Two identical plates form the frame of an oil filter wrench; a pinion and three jaw arms move between them. Datum: the pinion's axis and the plate's inner face.

- Carry the pinion's 16.7 mm journal as a plain bearing, and hold its toothed band, 28.5 mm across the tips, endwise.
- Take three 3.5 mm rivet tenons on a 28 mm radius, 120 degrees apart. Their 4.8 mm shoulders bear on the inner face and their 5.4 mm heads on the outer face.
- Clear the arms, which run 0.2 mm from the inner face. With the jaws shut, each starts to curve up past the plate 24.6 mm from the axis, on a 7.2 mm radius. It is 29 mm from the axis at 2.7 mm height, about 20 degrees from a rivet.
- Bear 1.2 kN prying outward and 0.5 kN sideways at each rivet.
- Be safe to hold, in oil and damp.
- 100,000 a year.

A round disc that took in the rivets would need a radius of about 33 mm, and the arms come to 29 mm. So the disc is 52.5 mm across, and three ears of 5 mm radius carry the rivets.

I blank it from 2.66 mm C45 and harden it against the prying load. All four holes are pierced at one station, which keeps the rivets true to the bore. The metal round each rivet hole is 3.25 mm wide, more than the thickness, so it survives punching.

The 17 mm bore leaves 0.3 mm for paint and running play. The outer rim is coined to a 1.4 mm radius for the hand, which still leaves a flat seat for the rivet heads. The inner rim gets 0.8 mm, because the arms' bends pass under it when the jaws shut. Paint keeps off rust.

The model, in CadQuery:

```python
"""Cover plate."""

import math

import cadquery as cq

JAWS = 3
PIVOT_R = 28
PLATE_D = 52.5
PLATE_T = 2.66  # 12 gauge, hardened: the loaded legs pry the plates apart
EAR_R = 5
EAR_BLEND = 1.5
RIM_R = 1.4  # coined all round the outer face
EDGE_R = 0.8  # coined at the bore, and on the inner rim, where the arm's bend passes under
BORE_D = 17
RIVET_HOLE_D = 3.5


def at_radius(edge, radius):
    center = edge.Center()
    return abs(math.hypot(center.x, center.y) - radius) < 0.01


def plate_blank():
    ears = (
        cq.Workplane("XY")
        .polarArray(PIVOT_R, 0, 360, JAWS)
        .circle(EAR_R)
        .extrude(PLATE_T)
    )
    return (
        cq.Workplane("XY")
        .circle(PLATE_D / 2)
        .extrude(PLATE_T)
        .union(ears)
        .edges("|Z")
        .filter(lambda e: at_radius(e, PLATE_D / 2))
        .fillet(EAR_BLEND)
    )


plate = (
    plate_blank()
    .faces(">Z")
    .edges()
    .fillet(RIM_R)
    .faces("<Z")
    .edges()
    .fillet(EDGE_R)
)

plate = (
    plate.faces(">Z")
    .workplane(origin=(0, 0, 0))
    .hole(BORE_D)
    .faces(">Z")
    .edges("%CIRCLE")
    .filter(lambda e: abs(e.radius() - BORE_D / 2) < 0.01)
    .fillet(EDGE_R)
)

result = (
    plate.faces(">Z")
    .workplane(origin=(0, 0, 0))
    .polarArray(PIVOT_R, 0, 360, JAWS)
    .hole(RIVET_HOLE_D)
)
```
